- Job: closes the back of a small camera drone, carries its satellite module and holds a plug-in sensor turret.
- Datum: x = 0 on the centreline, nose toward −y, ground at z = 0.
- Hull: seam at z = 61.5. Half width 33.7 mm from y = −60 to −48, then 25 from y = −38 to the tail at 62.
- Hull towers: tops at z = 57, each with a seat 4.25 across and 0.3 deep, at (±26.5, −75.5), (±17, −49) and (±15, 55.5). 2 mm screws come from below.
- Nose piece: meets the shell at y = −97.5 out to x = ±17; the seam then slants back to (±30.3, −80.5) and runs straight out.
- Satellite module: face at z = 67.5, 1.4 mm screws at (−11.5, 2.5) and (11.5, 25.5). It must receive through the shell.
- Turret: axis at (0, −32), seat at z = 79. Flange of radius 16.7 with flats at ±13.6; barrel 23.1 across, down to z = 67.2; 1.4 mm key fin at −65° from +x. Hooks 7 mm wide reach out to x = ±14.4 and catch 1.4 below the seat. The turret's foot covers the seat out to a radius of 19.1, with flats at ±16.
- Air enters above each front arm.
- 60,000 a year, outdoors, visible.

The antenna must see through this piece, so it is plastic: ABS, injection moulded and painted. The wall is 1.2 mm. Nearly everything inside draws downward, toward the seam.

Six bosses, about 4 mm across, reach down to the hull's towers and stand 0.3 mm into their seats, so they locate the shell as well as hold it. Two more carry the satellite module. With pilot holes only as deep as the screws need, all eight would end in solid lumps some 4 mm thick on a 1.2 mm wall. Those sink, and the marks show through the paint. So each core pin runs on to about 1 mm below the outside, and a groove 0.3 mm deep thins the wall from inside round each boss's foot. That leaves tubes with walls of 1.2 to 1.5 mm round the pilot holes. Where they meet the skin the plastic is still about 1.5 mm thick, so the first painted shells must be looked at for faint rings.

At (±17, −49) a plain pin would be 17.5 mm long and 1.3 mm thick at its tip, and the melt would bend it. So these two pins are stepped: 2.2 mm thick at the mouth, 2.07 mm at z = 62.7, and of pilot size from there to z = 74.2. The thin part is 11.5 mm long, and the boss keeps a wall of 0.9 mm round the thick one. Under the same side pressure such a pin bends less than half as far as a plain one, but still over six times as far as the 9 mm pins of the other four. The first shells must therefore be checked for holes that lean.

The screws pass freely through the wide part of these two holes, so they are 2 × 12, where the other four are 2 × 6. From their heads' seats in the hull, at z = 55.6, they reach z = 67.6 and hold over 4.9 mm, as the others do. A 2 × 6 screw would end at z = 61.6 and hold nothing here. A 2 × 12 in one of the other four would reach z = 67.6, where the outside lies below z = 67, and break through the painted skin. So the two lengths must be kept apart in assembly.

The turret's opening is a circle of radius 17 with flats at 13.9, which leaves 0.3 mm round the flange. Its edge is the ledge for the hooks. Below it a collar of 23.6 mm bore guides the barrel before the plug meets. The collar is cut away for the hooks and has one gap for the key fin, so a turret turned the wrong way won't go down. Four thin webs tie the collar to the shell.

A swept fairing on each side forms a forward scoop above the front arm. The sprue stands on the turret's seat, where the turret hides its mark.

The part in build123d (millimetres):

```python
"""Top shell."""

import functools
import math
from build123d import *

DRAFT = 0.6
WALL = 1.2
PILOT = {1.4: 1.15, 1.7: 1.4, 2: 1.65}  # holes for thread-forming screws
SEAM_Z = 61.5
BODY_HALF, CHEEK_HALF, TAIL_Y = 25, 33.7, 62
PLAN = [(31.5, -110), (CHEEK_HALF, -60), (CHEEK_HALF, -48), (BODY_HALF, -38), (BODY_HALF, TAIL_Y, 7)]
NOSE_TOP_Y = -97.5
NOSE_SIDE = (30.3, -80.5)
HOOD_ROWS = [(-104, 70, 18, 68, 20.7, 65.6, 64.3, 63.5), (-86, 73.2, 18.2, 71.2, 21, 68.2, 65.7, 65.4), (-68, 75.6, 18.2, 73.7, 21.3, 70.3, 66.4, 66.7),
             (-50, 77.1, 18, 75.3, 21.5, 71.8, 65.6, 67.1), (-32, 77.4, 17.4, 75.6, 21.5, 72.2, 64.2, 67.1)]
BACK_ROWS = [(-34, 76.8, 15, 75, 21, 69.8), (-4, 76.7, 14.7, 74.9, 21, 69.5), (26, 76.2, 14.5, 74.6, 21, 69.1), (56, 73.7, 14.5, 72.3, 21, 68.3)]
TAIL_TAPER, TAIL_LEAN = [(39.5, -60), (25.6, 80)], 27  # the shoulders draw in toward the tail: their plan at z = 54, and their lean
WING_PLAN = [(15.5, -30.5), (34.4, -55.8), (34.4, -32, 1.5), (20.5, -12), (15.5, -12)]
WING_ROWS = [(-57, 81.4, 68.6, 63.8), (-11, 72.3, 65.3, 64.6)]  # y, heights at x = 15, 31.3 and 35
# x, y, start of the pilot hole, tip of the core pin; all tips lie about 1 under the outside
SHELL_SCREWS = [(s * x, y, start, tip) for x, y, start, tip in ((26.5, -75.5, 56.7, 65.2), (17, -49, 62.7, 74.2), (15, 55.5, 56.7, 65.6)) for s in (-1, 1)]
TOWER_TOP = 57
GPS_AT, GPS_HOLES, GPS_TIPS = (0, 14, 67.5), [(-11.5, -11.5), (11.5, 11.5)], (74.4, 74)
SINK_GROOVE = 0.3  # depth of the groove round each boss's foot
TURRET_Y = -32
SEAT_Z = 79
CONE_FOOT = (19.1, 16)
SOCKET = (17, 13.9)
CONE_CORNER = 8
HOOK_HALF = 3.5
BASE_R = 11.6
TURRET_FLOAT, COLLAR_Z, FIN_ANGLE, FIN_T = 0.3, (70, 76.4), -65, 1.4  # a collar in the top shell guides the base, and has a gap for its key fin


def outline(points):
    """A face through corners (x, y) or (x, y, radius); a radius of 99 arches nearly the whole of both sides."""
    corners, spans, edges = [Vector(*p[:2]) for p in points], [], []
    for k, (point, at) in enumerate(zip(points, corners)):
        back, on = corners[k - 1] - at, corners[(k + 1) % len(corners)] - at
        radius, half = point[2] if len(point) > 2 else 0, math.radians(back.get_angle(on)) / 2
        if not radius:
            spans.append([at])
            continue
        room = min(back.length, on.length)
        reach = 0.85 * room if radius == 99 else min(radius / math.tan(half), 0.48 * room)
        crest = (back.normalized() + on.normalized()).normalized() * reach * (1 - math.sin(half)) / math.cos(half)
        spans.append([at + back.normalized() * reach, at + crest, at + on.normalized() * reach])
    for before, span in zip(spans[-1:] + spans, spans):
        edges.append(Edge.make_line(before[-1], span[0]))
        edges += [Edge.make_three_point_arc(*span)] if len(span) > 1 else []
    face = Face(Wire(edges))
    return face if face.normal_at().Z > 0 else -face


def inset(points, depth):
    """The same corners, with every side moved inward."""
    corners = [Vector(*p[:2]) for p in points]
    turn = math.copysign(1, sum(a.cross(b).Z for a, b in zip(corners, corners[1:] + corners[:1])))
    moved = []
    for k, (point, at) in enumerate(zip(points, corners)):
        come, go = (at - corners[k - 1]).normalized(), (corners[(k + 1) % len(corners)] - at).normalized()
        to = at + Vector(-come.Y - go.Y, come.X + go.X) * (turn * depth / (1 + come.dot(go)))
        radius = point[2] if len(point) > 2 else 0
        moved.append((to.X, to.Y, radius if radius in (0, 99) else max(radius - depth * math.copysign(1, turn * come.cross(go).Z), 0.4)))
    return moved


def both(half):
    """An outline and its mirror image about x = 0."""
    return [*half, *((-p[0], *p[1:]) for p in half[::-1] if p[0])]


def span(x0, x1, y0, y1, radius=0):
    return [(x0, y0, radius), (x1, y0, radius), (x1, y1, radius), (x0, y1, radius)]


def around(x, y, width, height, radius=0):
    return span(x - width / 2, x + width / 2, y - height / 2, y + height / 2, radius)


def disc(x, y, diameter):
    return Face(Wire.make_circle(diameter / 2, Plane((x, y, 0))))


def prism(sketch, start, end, taper=DRAFT, along="z"):
    """A sketch extruded from start to end, narrowing by taper. Its coordinates are (x, y) along z, (x, z) along y and (y, z) along x."""
    plane, way = {"x": (Plane.YZ, 1), "y": (Plane.XZ, -1), "z": (Plane.XY, 1)}[along]
    base, pull = plane.offset(way * start), plane.z_dir * math.copysign(1, way * (end - start))
    with BuildPart() as tool:
        extrude(base * (outline(sketch) if isinstance(sketch, list) else sketch), abs(end - start), dir=pull)
        if taper:
            draft([f for f in tool.faces() if abs(f.normal_at().dot(pull)) < 0.5], Plane(base.origin, z_dir=pull), taper)
    return tool.part.solid()


def pins(places, diameter, start, end, taper=DRAFT, along="z"):
    return [prism(disc(*at[:2], diameter), start, end, taper, along) for at in places]


def turned(profile, along="z", at=(0, 0, 0)):
    """A profile of (radius, height) revolved about an axis."""
    with BuildPart() as tool:
        revolve(Plane.XZ * outline(profile), Axis.Z)
    return Pos(at) * {"x": Rot(0, 90, 0), "y": Rot(-90, 0, 0), "z": Rot(0, 0, 0)}[along] * tool.part.solid()


def pad(*shape, **how):
    add(prism(*shape, **how))


def pocket(*shape, **how):
    add(prism(*shape, **how), mode=Mode.SUBTRACT)


def trim(*shape, **how):
    add(prism(*shape, **how), mode=Mode.INTERSECT)


def bosses(*shape, **how):
    add(pins(*shape, **how))


def holes(places, diameter, start, end, taper=0, along="z"):
    add(pins(places, diameter, start, end, taper, along), mode=Mode.SUBTRACT)


def pilots(places, screw, mouth, end, along="z"):
    holes(places, PILOT[screw], mouth, end, DRAFT, along)


def shifted(places, origin):
    return [(x + origin[0], y + origin[1]) for x, y in places]


TURRET = Pos(0, TURRET_Y)


def sided(points, side):
    return [(side * p[0], *p[1:]) for p in points]


def behind_nose(front):
    """The plan of what lies behind the nose's seam."""
    x, y = NOSE_SIDE
    return both([(x + (front - y) * 0.78, front), (x, y), (45, y), (45, 80)])


def arch(crown, shoulder_x, shoulder_z):
    return [(shoulder_x, shoulder_z, 2), (0, shoulder_z + 1.74 * (crown - shoulder_z), 99)]


def lofted(sections, ruled=False):
    """A solid through outlines (x, z), each at its y."""
    with BuildPart() as part:
        loft([Plane.XZ.offset(-y) * outline(points) for y, points in sections], ruled=ruled)
    return part.part


@functools.cache
def hood(depth):
    """Hood and cheeks, wider than the plan that trims them."""
    return lofted([(y, inset(both([(37, 40), (37, ridge - 4.8), (30.5, ridge, 2.5), (flank_x + 0.3, trough, 0.4),
                                   (flank_x, flank_z, 1), *arch(crown, x, z)]), depth))
                   for y, crown, x, z, flank_x, flank_z, trough, ridge in HOOD_ROWS])


def flatted(radius, half, z):
    """A circle with two flats, at a height."""
    y = math.sqrt(radius**2 - half**2)
    with BuildSketch(Plane.XY.offset(z)) as section:
        with BuildLine():
            for s in (-1, 1):
                ThreePointArc((-half, s * y), (0, s * radius), (half, s * y))
                Line((s * half, -y), (s * half, y))
        make_face()
    return section.sketch.face()


def flatted_cone(low, high, z0, z1, depth=0, reach=(0, 0)):
    """From (radius, flats) at z0 to those at z1; depth gives the room inside it, and reach moves its two ends."""
    size = lambda z: [a + (b - a) * (z - z0) / (z1 - z0) - depth * math.hypot(1, (b - a) / (z1 - z0)) for a, b in zip(low, high)]
    bottom, top = z0 + reach[0], z1 + reach[1]
    (r0, x0), (r1, x1) = size(bottom), size(top)
    with BuildPart() as part:
        add(turned([(0, bottom), (r0, bottom), (r1, top), (0, top)]))
        trim(both([(x0, bottom), (x1, top)]), -30, 30, 0, "y")
        fillet([e for e in part.edges() if e.bounding_box().size.Z > 1 and abs(e.center().Y) > 1], CONE_CORNER - depth)
    return part.part


@functools.cache
def wing(depth, mouth=False):
    """The fairing over the left air scoop; with depth the room under it, or the scoop's mouth."""
    with BuildPart() as part:
        add(lofted([(y, [(15, 55), (35, 55), (35, edge - 1.2 * depth), (31.3, ridge - 1.2 * depth), (15, top - 1.2 * depth)])
                    for y, top, ridge, edge in WING_ROWS], ruled=True))
        trim([(22.4, -39.9), (31, -51.4), (31, -45), (22.4, -35)] if mouth else inset(WING_PLAN, depth), SEAM_Z - bool(depth), 80)
    return part.part


@functools.cache
def top_body(depth):
    """The top shell's outside, or with depth the room in it."""
    low = SEAM_Z - bool(depth)
    with BuildPart() as back:
        add(lofted([(y, inset(both([(flank_x + 0.8, 58), (flank_x, flank_z, 1), *arch(crown, x, z)]), depth))
                    for y, crown, x, z, flank_x, flank_z in BACK_ROWS]))
        with BuildPart(mode=Mode.SUBTRACT):
            pad(span(-30, 30, 16, 70), 57, 80, 0)
            add(turned([(0, 56), (44 - 1.15 * depth, 56), (29.5 - 1.15 * depth, 81), (0, 81)], at=(0, 12, 0)), mode=Mode.SUBTRACT)
    with BuildPart() as ledge:
        pad(inset(both([(26, 55), (26, 61.6), (23.4, 67.4, 2), (18, 68.3)]), depth), -36, TAIL_Y + 1, 0, "y")
        trim(inset(both(TAIL_TAPER), depth / math.cos(math.radians(TAIL_LEAN))), 54, 72, TAIL_LEAN)
        trim(inset([(-40, 50), (TAIL_Y + 1, 50), (TAIL_Y + 1, 63.6), (TAIL_Y - 2, 66.2, 2.5), (30, 69.6), (-40, 69.6)], depth), -30, 30, 0, "x")
    with BuildPart() as part:
        add([hood(depth), back.part, ledge.part])
        trim(inset(both(PLAN), depth), low, 80, 1)
        add([wing(depth), wing(depth).mirror(Plane.YZ),
             TURRET * flatted_cone([size + 0.3 for size in CONE_FOOT], [size + 0.05 for size in CONE_FOOT], 72, SEAT_Z, depth, (-bool(depth), -depth))])
    return part.part


def scoop_mouths(depth=WALL):
    return [wing(depth, True), wing(depth, True).mirror(Plane.YZ)]


def turret_well():
    """The opening in the turret's seat, down to the collar's lead-in."""
    bore, top = BASE_R - 0.1 + TURRET_FLOAT, COLLAR_Z[1]
    return TURRET * prism(flatted(*SOCKET, 0), top, SEAT_Z + 1, 0).fuse(turned([(0, top - 1), (bore, top - 1), (bore + 0.5, top), (0, top)]))


def turret_collar():
    """Three arcs on four webs, open for the turret's hooks and for its key fin."""
    bore, (low, top) = BASE_R - 0.1 + TURRET_FLOAT, COLLAR_Z
    with BuildPart() as part:
        add(turned([(bore + 0.06, low), (bore + 1.1, low), (bore + 1.17, top), (bore, top), (bore, top - 1)]))
        add([Rot(0, 0, angle) * prism(span(bore + 0.6, 21, -0.5, 0.5), low + 2, SEAT_Z, -DRAFT) for angle in (45, 135, 225, 315)])
        pocket(around(0, 0, 30, 2 * HOOK_HALF + 2.4), top + 1, low, -DRAFT)
        add(Rot(0, 0, FIN_ANGLE) * prism(around(bore, 0, 4, FIN_T + 1), top + 1, low, -DRAFT), mode=Mode.SUBTRACT)
    return TURRET * part.part


def boss_grooves():
    """The room's ceiling, raised round the foot of each boss so that the boss leaves no sink mark."""
    with BuildPart() as part:
        bosses(SHELL_SCREWS, 6, SEAM_Z, 78)
        bosses(shifted(GPS_HOLES, GPS_AT), 5.6, SEAM_Z, 78)
        add(Pos(0, 0, SINK_GROOVE) * top_body(WALL), mode=Mode.INTERSECT)
    return part.part


gps = shifted(GPS_HOLES, GPS_AT)
with BuildPart() as room:
    add([top_body(WALL), *scoop_mouths(1.1), boss_grooves()])
    # bosses, and the wall that goes on under each wing
    standing = [*pins(SHELL_SCREWS, 4, TOWER_TOP, 78, -DRAFT), *pins(gps, 3.6, GPS_AT[2], 78, -DRAFT), turret_collar()]
    standing += [prism([(side * x, y) for x, y in ((23.7, -16.5), (23.7, -35.7), (30.6, -35.7), (30.6, -34.5), (24.9, -34.5), (24.9, -16.5))],
                       SEAM_Z - 1, 78, -DRAFT) for side in (-1, 1)]
    add(standing, mode=Mode.SUBTRACT)
with BuildPart() as part:
    add(top_body(0))
    add(room.part, mode=Mode.SUBTRACT)
    trim(behind_nose(NOSE_TOP_Y), SEAM_Z, 80)
    bosses(SHELL_SCREWS, 4.04, TOWER_TOP - 0.3, SEAM_Z + 0.5, -DRAFT)
    for x, y, start, tip in SHELL_SCREWS:
        if start > TOWER_TOP:  # a long core pin has a thick root, and a 2 x 12 screw passes freely there
            holes([(x, y)], 2.2, TOWER_TOP - 0.3, start, DRAFT)
        pilots([(x, y)], 2, start, tip)
    for at, tip in zip(gps, GPS_TIPS):
        pilots([at], 1.4, GPS_AT[2], tip)
    add(turret_well(), mode=Mode.SUBTRACT)
    for side in (-1, 1):
        vent = [(31.5, -50), (32.7, -50.8), (32.7, -32.6), (26.6, -23.8), (25.8, -24.4), (31.5, -32.9)]
        pocket(sided(vent, side), 63.2, 75, 0)
        holes([(side * 22.6, -18.6), (side * 21.4, -16.8)], 1, 67, 75)

result = part.part
```
